Ceramic pads 1 mm thick must lie in place on a flat heat sink while transistors are set on them by hand. They form two columns, centred 71 mm left and right of a middle line. Heights are from the lowest row. At 0 and 140, each column has four pads of 25 × 37 mm at 25.4 pitch, reaching from 9 below the row to 28 above, and turned half round at 140; at 184, 252 and 320 it has one pad of 101 mm, from 11 below to 28 above, with a clip foot 86.2 mm wide reaching 23 below. Hexagon pillars, 7 across flats, stand at 0/−2, 0/140, 23/231 and 23/304 (across/up); the sink runs up to about 70 °C, and 50,000 sets are built a year.

The pads need an edge to be pushed against, not a frame all round. So one film, 110 mm wide and 371 mm long, lies between the columns. Its openings run out at the sides, which leaves a spine with short arms between the rows. Each opening gives an inside corner that sets a long pad, or the inner one of four, sideways and lengthways, with 0.1 to 0.2 mm of play. Arms that end 55 mm from the middle line would touch the second pad of four over 9 mm only and the outer two not at all, so these could slide lengthways. Beside the rows at 0 and 140 the arms therefore run on to 120 mm from the middle line, as strips 15 mm wide along the pads' ends at 28 and 112, which makes the film 240 mm wide there.

Four holes of 8.4 mm drop over the pillars and place the film without a jig. Those at 23/231 and 23/304 break 0.5 mm into the clip openings. The lower one still holds its pillar, but the upper one would leave a neck of only 0.6 mm below the pad's opening, which would tear in die-cutting. So that opening reaches down into the hole there, and its pad is pushed up against the edge above it; the other three holes still place the film. Further openings leave 1.2 mm round the clip feet, so that these sit on bare metal.

At 0.5 mm the film is half as thick as the pads. It guides them, yet can't lift a transistor off its pad. Polyester insulates and stands the sink's warmth. Die-cutting makes all edges in one stroke, so their distances hold, and an adhesive back keeps the film down.

The part in OpenSCAD (millimetres):

```openscad
// Pad locator. The middle line between the columns lies at x = 45, the lowest row at y = 284, and the sink's face at z = 0.

$fn = 96;

function row(middle, pitch, count) =
    [for (k = [0 : count - 1]) middle + pitch * (k - (count - 1) / 2)];

function grid(across, up) = [for (b = up, a = across) [a, b]];

function grown(span, by) = [span[0] - by, span[1] + by, span[2] - by, span[3] + by];

function swung(spots, turn) = [for (spot = spots) [spot[0], spot[1], turn]];

SINK = [-92, 182, 258, 668];
SINK_Y = (SINK[0] + SINK[1]) / 2;
PIN_PITCH = 2.54;
LONG_PAD = [-50.5, 50.5, -11, 28];
CLIP_FINGER = 10;
CLIP_HEEL = -23;
LOCATOR = [-10, 100, 274, 645];  // the pads are laid against its edges
LOCATOR_ARMS = [[-75, 165, 309, 327.2], [-75, 165, 380.8, 399]];  // for the outer pads of four; the openings cut them to a width of 15
LOCATOR_T = 0.5;
LOCATOR_PLAY = 0.2;
DEVICE_PITCH = 10 * PIN_PITCH;
BANK_PITCH = 142;
CLIP_L = 3 * DEVICE_PITCH + CLIP_FINGER;
BANK_Y = row(SINK_Y, BANK_PITCH, 2);
TALL_PILLARS = concat([[SINK_Y, 282], [-70, 337], [162, 354]], grid([-70, 160], [441, 648]));
BATTERY_PILLARS = concat([for (k = [0 : 2]) TALL_PILLARS[k]], [[SINK_Y, 424]]);
POWER_PILLARS = concat(
    [for (k = [3 : len(TALL_PILLARS) - 1]) TALL_PILLARS[k]],
    grid([68], [515, 588]),
    grid([162.5], [508.5, 576.5])
);
BRIDGE_Z = 354;
MOSFET_Z = row(BRIDGE_Z, 140, 2);
BATTERY_BANKS = concat(
    swung(grid(BANK_Y, [MOSFET_Z[0]]), 0),
    swung(grid(BANK_Y, [MOSFET_Z[1]]), 180)
);
ROW_Z = row(536, 68, 3);
POWER_BANKS = swung(grid(BANK_Y, ROW_Z), 0);

module panel(span, radius) {
    inner = grown(span, -radius);
    offset(r = radius)
        translate([inner[0], inner[2]])
            square([inner[1] - inner[0], inner[3] - inner[2]]);
}

module discs(spots, d) {
    for (spot = spots)
        translate(spot) circle(d = d);
}

module pads(banks, span) {
    for (spot = banks)
        translate([spot[0], spot[1]])
            rotate(spot[2])
                panel(grown(span, LOCATOR_PLAY), 1);
}

module locator() {
    linear_extrude(height = LOCATOR_T)
        difference() {
            union() {
                panel(LOCATOR, 3);
                for (arm = LOCATOR_ARMS)
                    panel(arm, 3);
            }
            pads(concat(BATTERY_BANKS, POWER_BANKS), LONG_PAD);
            pads(POWER_BANKS, grown([-CLIP_L / 2, CLIP_L / 2, CLIP_HEEL, 0], 1));
            pads([POWER_BANKS[5]], [LONG_PAD[0], -CLIP_L / 2, -16, 0]);  // down into the pillar's hole, as the neck between them would tear
            discs(concat(BATTERY_PILLARS, POWER_PILLARS), 8.4);
        }
}

locator();
```
